- Joins a jaw to a handle in a hand clamping tool. Two per tool, 60,000 a year.
- Datum: the outer face of the handle's near ear. Each ear is 2 mm thick and they stand 12.4 mm apart inside; the near hole is 6.5 mm, the far one 5.1 mm.
- Between the ears a jaw tail, 12 mm wide with a 6.5 mm hole, turns on the bolt under 3.2 kN.
- The bolt must not turn in the handle, and tightening must not pinch the tail.
- Outside the near ear the bolt needs 2.9 mm of plain round length. On one handle a latch swings there; on the other the latch comes to stand on it, with up to 72 N.
- Far side: an M5 washer 1 mm thick and an M5 locknut 6.2 mm high.
- Outdoor use, ordinary spanners.

One bolt does both jobs, as pivot for the jaw tail and as pin for the latch, so both places take the same piece.

The shank runs 17.3 mm from the head: 2.9 mm for the latch, 2 mm through the near ear and 12.4 mm across the gap. Its shoulder lands on the inside of the far ear. The locknut clamps that ear, which makes the bolt fast with the handle and leaves the tail its 0.2 mm a side.

At 6.4 mm diameter the shank bends under 1.6 kN × (7.2 − 3) mm = 6.7 Nm, or 260 MPa. A 5 mm pin right through would see about 550 MPa.

The bolt is cold headed from 23MnB4, hardened, ground and zinc plated. The M5 end is 10 mm long, enough for ear, washer and nut. The head is 8 mm across flats and 3 mm high, small enough to leave room for the latch's thumb tab.

The part in FreeCAD (millimetres):

```python
"""Link bolt. Its shank carries the latch on the upper handle, and is the latch's keeper on the lower one.

z = 0 is the underside of the head, 2.9 mm outside the near ear's outer face; the shank runs down from it, towards -z.
"""

import math

import FreeCAD as App
import Part
from FreeCAD import Vector

LINK_HOLE = 6.5
PLAY = 0.1
LINK_THREAD = 5
SIDE_PLAY = 0.2  # at each pressed wall; no nut draws it in
NECK = 12
SHEET = 2
HALF = NECK / 2 + SIDE_PLAY + SHEET
LATCH_SHEET = 1.5
SHIM = (6.5, 9.5, 0.5)  # between the latch and its bolt's head, so that the latch passes under the keeper's head
WAVE_GAP = 0.9
LINK_HEAD = (8, 3)
KEEPER = WAVE_GAP + LATCH_SHEET + SHIM[2]  # bare shank between a link bolt's head and the near ear
LINK_BOLT = (*LINK_HEAD, LINK_HOLE - PLAY, KEEPER + 2 * HALF - SHEET, LINK_THREAD, 10)
HEAD_R, HEAD_CHAMFER = 0.6, 0.11  # times the size across flats


def hexagon(flats, height):
    """A hexagon with chamfered corners, standing on z = 0."""
    radius = flats / 2 / math.cos(math.pi / 6)
    angles = [math.radians(60 * i) for i in range(6)]
    points = [Vector(radius * math.cos(a), radius * math.sin(a), 0) for a in angles]
    prism = Part.Face(Part.makePolygon(points + points[:1])).extrude(Vector(0, 0, height))
    blank = Part.makeCylinder(HEAD_R * flats, height)
    top = [e for e in blank.Edges if e.BoundBox.ZMin > height / 2]
    return blank.makeChamfer(HEAD_CHAMFER * flats, top).common(prism)


def shoulder_bolt(flats, height, shank, length, thread, beyond):
    bolt = hexagon(flats, height)
    for size, reach in ((shank, length), (thread, length + beyond)):
        bolt = bolt.fuse(Part.makeCylinder(size / 2, reach, Vector(0, 0, 0), Vector(0, 0, -1)))
    bolt = bolt.removeSplitter()
    tip = [e for e in bolt.Edges if e.BoundBox.ZMax < -length - beyond / 2]
    return bolt.makeChamfer(0.6, tip)


result = shoulder_bolt(*LINK_BOLT)
Part.show(result)
```
